This is the barrel of a short, double-acting air cylinder that locks a robot's welding gun. The piston runs in a 76 mm bore, is 12 mm long, strokes 13 mm and must keep 3 mm in hand before the front cap. A cap at each end enters the bore by 6 mm and seals there with an O-ring. The seals stand about 0.4 mm proud of the bore all round before they go in. Four M6 screws on a 95 mm circle run past the outside and clamp the caps onto the ends. Air is at 5.5 bar, with peaks of 6.9 bar. The shop needs 300 a year.

The length follows from what the bore must hold: 6 + 6 for the caps, 12 for the piston, 13 of stroke and 3 in hand make 40 mm.

The screws' inner edges lie 44.5 mm from the axis. An outside diameter of 88 mm clears them by 0.5 mm and gives a 6 mm wall. Pressure hardly loads it: 0.69 × 38 / 6 = 4.4 MPa. The wall serves more as a broad, square seat for the caps.

I turn the piece from 6061-T6 tube and part it off. It is hard anodised, because the piston's seal would wear bare aluminium. Chamfers of 0.8 mm at the mouths of the bore are wider than the seals' 0.4 mm overhang, so the seals slide in without being cut.

The model, in build123d:

```python
"""Lock tube."""

from collections import namedtuple
from functools import cache
from math import radians, tan
from build123d import *

Round = namedtuple("Round", "start outside inside edge", defaults=((), 0.5))
DRILL_POINT, REAM_SHORT = 0.5 / tan(radians(59)), 0.5
LOCK_BORE = 76
LOCK_TUBE_LENGTH = 40
LOCK_TUBE = Round(0, [(88, LOCK_TUBE_LENGTH)], [(LOCK_BORE, LOCK_TUBE_LENGTH)], 0.8)


def next_to(steps, k, n):
    """The diameter that step n has where it meets step k."""
    return steps[n][2] if n < k and len(steps[n]) > 2 else steps[n][0]


def is_groove(steps, k, way):
    """Whether step k lies between two that stand further out of the metal; way is 1 outside, -1 inside."""
    return 0 < k < len(steps) - 1 and len(steps[k]) == 2 and all(way * (next_to(steps, k, n) - steps[k][0]) > 0 for n in (k - 1, k + 1))


def flank(start, steps, edge, way):
    """Corners (radius, z) along one side of a turned piece, with its chamfers; grooves and cones keep sharp edges."""
    points = []
    for k, (d, end, *cone) in enumerate(steps):
        for across, z, n, inward in ((d, steps[k - 1][1] if k else start, k - 1, 1), (cone[0] if cone else d, end, k + 1, -1)):
            if cone or not d:
                size = 0
            elif not 0 <= n < len(steps):
                size = edge
            else:
                size = 0 if is_groove(steps, n, way) else min(edge, max(way * (d - next_to(steps, k, n)) / 4, 0))
            points += [(d / 2 - way * size, z), (d / 2, z + inward * size)][::inward] if size else [(across / 2, z)]
    return list(dict.fromkeys(points))


def half_section(piece):
    """The sketch that a turned piece is revolved from."""
    inside = piece.inside or [(0, piece.outside[-1][1])]
    with BuildSketch(Plane.XZ) as sketch:
        Polygon(*flank(piece.start, piece.outside, piece.edge, 1), *flank(piece.start, inside, piece.edge, -1)[::-1], align=None)
    return sketch.sketch


@cache
def hole_shape(d, depth, thread, sink, ream):
    wide, deep = (thread[0], thread[2]) if thread else (ream, depth - REAM_SHORT) if ream else (d, depth)
    mouth = [(sink / 2, -1), (sink / 2, 0), (wide / 2, (sink - wide) / 2)] if sink else [(wide / 2, -1)]
    with BuildPart() as hole:
        with BuildSketch(Plane.XZ):
            Polygon((0, -1), *mouth, *([(wide / 2, deep), (d / 2, deep)] if wide > d else []), (d / 2, depth), (0, depth + d * DRILL_POINT), align=None)
        revolve(axis=Axis.Z)
    return hole.part


def drill(holes):
    """Drills, reams and taps the piece that is being built."""
    add([Plane(h.at, z_dir=h.along).location * hole_shape(*h[2:]) for h in holes], mode=Mode.SUBTRACT)


piece = LOCK_TUBE
holes = ()

with BuildPart() as part:
    revolve(half_section(piece), Axis.Z)
    if holes:
        drill(holes)

result = part.part
```
